Each of a robot's two eyes is a blue lens lit from behind. One part must hold lens and lamps in the head, and frame the eye. z points out from the head's skin.
- Head: a ball of radius 121, wall 3, with a 40 mm round hole. The hole's cut edge mustn't show.
- Lens: a 20 mm stem, 5 mm long behind its domed front, on a flange of 24 x 2.
- Lamp board: 38 mm across, 1.6 thick, with 2.2 mm holes 30 apart. Its lamps need at least 4 mm to the lens.
- Lens and board are fitted from behind, before the eye goes into the head from outside.
- No load but a touching finger; indoors, painted.
- 200 a year.

The eye is built on the bench and pushed into the head, so nothing behind the rim may exceed the 40 mm hole. The body is 39.5 mm across; a 45 mm rim outside covers the cut edge and lies on the ball's curve, where it is glued.

From the rim a shallow dish slopes down to a 20.5 mm hole, 3 mm under the skin, so the lens sits back like a pupil. The hole is 5 mm long, as is the lens's stem, whose flange is glued against the back.

Two posts of 5.2 mm, 30 mm apart, hold the lamp board 5.4 mm behind the lens. Their 1.7 mm holes take small tapping screws directly.

Dish, rim and posts come in one sintered PA12 piece; 200 a year don't call for a mould. It is filled, sanded and painted, because it is seen from close by.

CAD program (build123d, mm):

```python
"""Eye socket. z points out of the head, from its skin. A dish with a rim, and two posts for the lamp board."""

import math
from build123d import *

HEAD_R = 121
EYE_HOLE = 40
EYE_RIM = 45
PUPIL = 20
BOARD_T = 1.6
LENS_RIM = -3
EYE_BOARD_Z = -17
EYE_SCREWS = 30
LOW = (Align.CENTER, Align.CENTER, Align.MIN)


def turned(outside, bore=()):
    with BuildPart() as piece:
        with BuildSketch(Plane.XZ):
            Polygon(*(bore or [(0, outside[0][1]), (0, outside[-1][1])])[::-1], *outside, align=None)
        revolve(axis=Axis.Z)
    return piece.part


r, rim = EYE_HOLE / 2 - 0.25, EYE_RIM / 2
drop = lambda radius: math.sqrt(HEAD_R ** 2 - radius ** 2) - HEAD_R + 0.05
with BuildPart() as socket:
    add(turned([(r, -8), (r, drop(r)), (rim, drop(rim)), (rim, drop(rim) + 1), (r, drop(r) + 1.2)], [(PUPIL / 2 + 0.25, -8), (PUPIL / 2 + 0.25, LENS_RIM)]))
    with Locations((0, 0, EYE_BOARD_Z + BOARD_T)), GridLocations(EYE_SCREWS, 0, 2, 1):
        Cylinder(2.6, -7 - EYE_BOARD_Z - BOARD_T, align=LOW)
        Cylinder(0.85, 7, align=LOW, mode=Mode.SUBTRACT)

result = socket.part
```
